An underwater camera carries a lamp at its side, and this part holds it. The lamp is a plain cylinder, 40 mm across and 0.38 kg, parallel to the camera. With the lamp's axis as datum, the mounting face is a 4 mm steel web 52 mm below it. Two M5 x 16 screws come up through the web at 66 and 82 mm to the side, towards the camera. The web is flat from 58 mm to the side onwards. The camera's barrel, 164 mm across, has its axis 160 mm to the side and 38 mm up, and must not be touched. The lamp should slide out for a change with one M5 x 25 screw loosened. A submersible's arm may lean on it with 100 N, up to 80 mm from this part. Seawater, two a year.

The lamp hangs out beyond the web, so the part is a split ring on a slanting arm with a foot. The ring has 8 mm of wall round a 40 mm bore. A 4 mm slit at the top runs up between two ears, and one M5 screw, 34 mm above the lamp's axis, draws them together: clearance hole in one ear, thread in the other.

The foot covers 56 to 90 mm to the side, nearly all on the flat, and stays about 14 mm clear of the barrel. A 100 N push 80 mm along the lamp pries the 14 mm foot about its edge, so the screws share 100 x 80 / 7 = 1,140 N, each in 12 mm of thread.

Acetal flexes enough to close the slit, doesn't mark the lamp and doesn't corrode. The whole outline lies in one plane, so it is routed from 14 mm plate, slit, and drilled on edge.

CAD program (CadQuery, mm):

```python
"""Lamp clamp."""

from math import hypot
import cadquery as cq

PORT = 12.7  # 1/2-20 UNF, a size in the pitch table that this part doesn't use
PITCH = {3: 0.5, 4: 0.7, 5: 0.8, 6: 1, 8: 1.25, 10: 1.5, 12: 1.75, 16: 1.5, 18: 1, 20: 2.5, 25: 1, PORT: 1.27}
CLEAR = {3: 3.4, 4: 4.5, 5: 5.5, 6: 6.6, 8: 9, 10: 11, 12: 13}
RUN_OUT = 3  # pitches of core hole under a blind thread
POINT = 0.3  # height of a 118 degree drill point, in diameters
CRADLE_BELOW = 90
LAMP_D = 40
LAMP_Y = -160
LAMP_BELOW = 38
LAMP_CLAMP_T = 14
LAMP_RING = 8
LAMP_SCREWS = (-94, -78)
LAMP_SLIT = 4
LAMP_EAR = (26, 42)


def core(size):
    """The tap drill of a thread."""
    return round((size - PITCH[size]) * 20 + 0.01) / 20


def tapped(size, depth):
    """A blind thread, with its core hole and the drill's point under it."""
    r, bottom = core(size) / 2, -depth - RUN_OUT * PITCH[size]
    return (
        cq.Workplane("XZ")
        .polyline([(0, 0), (size / 2, 0), (size / 2, -depth), (r, -depth), (r, bottom), (0, bottom - 2 * POINT * r)])
        .close()
        .revolve(360, (0, 0, 0), (0, 1, 0))
    )


def disc(radius):
    """A round of the clamp's thickness, with its seam towards the ear."""
    return (
        cq.Workplane("XY", origin=(0, 0, -LAMP_CLAMP_T / 2))
        .transformed(rotate=(0, 0, 90))
        .circle(radius)
        .extrude(LAMP_CLAMP_T)
    )


LAMP_UP = CRADLE_BELOW - LAMP_BELOW
LAMP_PINCH = LAMP_EAR[1] - 8

ear = cq.Workplane("XY").box(*LAMP_EAR, LAMP_CLAMP_T, centered=(True, False, True))
arm = (
    cq.Workplane("XY", origin=(0, 0, -LAMP_CLAMP_T / 2))
    .polyline([
        (LAMP_SCREWS[0] - LAMP_Y - 10, -LAMP_UP),
        (LAMP_SCREWS[1] - LAMP_Y + 8, -LAMP_UP),
        (LAMP_SCREWS[1] - LAMP_Y + 8, -LAMP_D / 2 - LAMP_RING),
        (LAMP_D / 2, 0),
        (-LAMP_D / 2, -LAMP_RING),
    ])
    .close()
    .extrude(LAMP_CLAMP_T)
)
slit = cq.Workplane("XY").box(LAMP_SLIT, LAMP_EAR[1], LAMP_CLAMP_T, centered=(True, False, True))

clamp = (
    disc(LAMP_D / 2 + LAMP_RING)
    .union(ear)
    .union(arm)
    .edges("|Z")
    .filter(lambda e: abs(hypot(e.Center().x, e.Center().y) - LAMP_D / 2 - LAMP_RING) < 0.01)
    .fillet(7)
    .cut(disc(LAMP_D / 2))
    .cut(slit)
)

pinch = cq.Workplane("YZ", origin=(0, LAMP_PINCH, 0))
clamp = clamp.cut(pinch.circle(5 / 2).extrude(LAMP_EAR[0], combine=False))
clamp = clamp.cut(pinch.circle(CLEAR[5] / 2).extrude(-LAMP_EAR[0], combine=False))

for y in LAMP_SCREWS:
    clamp = clamp.cut(tapped(5, 14).rotate((0, 0, 0), (1, 0, 0), 90).translate((y - LAMP_Y, -LAMP_UP, 0)))

result = clamp
```
